One fastener holds a coffee pot's heater down on the pot's floor and also carries the pot's base. Take as zero the inner face of the closed top of the heater's brass shell. The top is 2.5 mm thick with a 4.7 mm hole; the fastener must be fixed there for good, and the joint will be brazed watertight. Going down, it passes a ceramic core with a 5.5 mm bore that starts 2 mm below zero. A cap's lower face lies at 44.5 mm, followed by a 0.6 mm spring washer and an M5 nut 4.7 mm high. The base's seat is at 59 mm, with 1.8 mm of washers and a second such nut. The table is at 69.5 mm. Tension is about 800 N, the core runs near 300 °C, and the top end stands in boiling water. 50,000 a year.

The top end sits in hot water and the shank in a hot core, so I use stainless steel 304. It is cold-headed from 4.5 mm wire, with the M5 thread rolled on; at this volume that wastes almost no metal.

An 8 mm collar, 1.5 mm thick, bears against the inside of the shell's top and stays clear of the core. The tail goes through the hole and is swaged to a 7.5 mm head 1.5 mm high. Collar and head grip the 2.5 mm brass between them, and the head carries the load; the braze only has to seal.

The bolt ends 67 mm below zero, 1.5 mm past the second nut and 2.5 mm above the table. The thread covers the last 26 mm, so it starts at 41 mm, above the cap, and serves both nuts. At 800 N the thread's 14.2 mm² sees 56 MPa, which is low for this steel.

The part in CadQuery (millimetres):

```python
"""Centre bolt. Swaged into the shell's top, it pulls the flange onto the floor and also carries the base."""

import cadquery as cq

SHELL_TOP_T = 2.5
BOLT_D = 5
BOLT_L = 65.5
BOLT_THREAD = 26
BOLT_WIRE = 4.5
COLLAR_D, SWAGE_D, COLLAR_T = 8, 7.5, 1.5

collar = cq.Workplane("XY").circle(COLLAR_D / 2).extrude(-COLLAR_T)
swage = (
    cq.Workplane("XY", origin=(0, 0, SHELL_TOP_T))
    .circle(SWAGE_D / 2)
    .extrude(COLLAR_T)
    .faces(">Z")
    .edges()
    .fillet(1)
)

end = cq.Workplane("XY", origin=(0, 0, -COLLAR_T - BOLT_L))
wire = end.circle(BOLT_WIRE / 2).extrude(BOLT_L + COLLAR_T + SHELL_TOP_T)
thread = end.circle(BOLT_D / 2).extrude(BOLT_THREAD)  # M5

result = wire.union(thread).union(collar).union(swage)
```
